An arm on a moving trolley drags the energy chain that brings air hoses to it. The arm has to sit higher than the trolley's side, and two spacers make up the difference.

- The trolley's side is a plate on edge, 20 mm thick, with two M8 threads in its top edge, 44 mm apart.
- The arm is 6 mm plate with 9 mm holes; its underside lies 20 mm above that edge.
- An M8 × 40 screw passes through arm and spacer into each thread, and clamps with about 15 kN.
- The spacer may not overhang the plate's edge.
- It stays with the arm when the arm comes off.
- Yearly need: 60.

The spacer works only in compression, under its screw. A slice of tube does that without any drilling. I pick 19 × 2.5 mm S235 tube, which stays within the 20 mm plate edge, and saw it 20 mm long.

Its ring has 130 mm² of steel. Under 15 kN that is about 116 MPa, half of yield, so the joint stays tight while the chain jerks back and forth.

The 14 mm bore leaves 3 mm round the screw, so the thread position is set by the arm's holes and not by the sleeve. Each sleeve is welded under the arm, which keeps the two from getting lost at service, and painted with it. Of the 40 mm screw, 26 mm goes through arm and sleeve and 14 mm is left for the trolley's thread.

The part in CadQuery (millimetres):

```python
"""Tow arm sleeve."""

import cadquery as cq

SLEEVE_TUBE = {"d": 19, "wall": 2.5}
BLADE_Z = 2825
TROLLEY_SIDE_TOP = 40
TOW_Z = 2885

z0 = BLADE_Z + TROLLEY_SIDE_TOP - TOW_Z

result = (
    cq.Workplane("XY", origin=(0, 0, z0))
    .circle(SLEEVE_TUBE["d"] / 2)
    .circle(SLEEVE_TUBE["d"] / 2 - SLEEVE_TUBE["wall"])
    .extrude(-z0)
)
```
